- Purpose: hold a lifting eye bolt on top of a robot's shoulder drum, so that the whole machine can be craned.
- The eye bolt has an M16 thread, a shank 24 mm long and a collar of 35 mm diameter.
- The drum is a welded-in steel ring, 336 mm outside and about 280 mm inside. It holds a reducer and its grease and must stay closed.
- A flat round seat of 40.25 mm diameter is sunk 6 mm into the drum's crown for this part.
- Load: about 500 kg in normal lifting, in any direction. The eye bolt is rated for 1,000 kg at any angle.
- Two per robot, 120 a year. Painted with the turret.

An M16 thread cut straight into the drum would need 24 mm of depth and 6 mm more for the drill, and the wall is only 28 mm thick. It would open the grease space. So the thread goes into a boss of its own.

The boss is 25 mm high, 1 mm more than the shank, and the bolt ends inside it. The diameter of 40 mm fits the sunk seat, which places the boss before welding, and the bolt's 35 mm collar lies fully on its face.

I turn it from S355 bar, which welds well to the drum. The seam runs right round, 126 mm long, so a pull from any side finds weld to work on: 500 kg straight up puts only about 40 N on each millimetre. A level pull at the eye, some 50 mm above the seam, brings about 200. Both outer edges have a 1 mm chamfer.

The model, in build123d:

```python
"""Eye boss."""

from build123d import *

LEAD_IN = 1
EYE_BOSS_D = 40
EYE_BOSS = 25


def section(*corners):
    """Half the section of a round piece through corners (diameter, z) or (diameter, z, chamfer)."""
    points, plain = [], [Vector(c[0] / 2, c[1]) for c in corners]
    for k, corner in enumerate(corners):
        here, neighbours = plain[k], (plain[k - 1], plain[(k + 1) % len(plain)])
        points += [here + (p - here).normalized() * corner[2] for p in neighbours] if len(corner) > 2 else [here]
    with BuildSketch(Plane.XZ) as sketch:
        with BuildLine():
            Polyline(*points, close=True)
        make_face()
    return sketch.sketch


with BuildPart() as boss:
    revolve(section((16, 0), (EYE_BOSS_D, 0, LEAD_IN), (EYE_BOSS_D, EYE_BOSS, LEAD_IN), (16, EYE_BOSS)))

result = boss.part
```
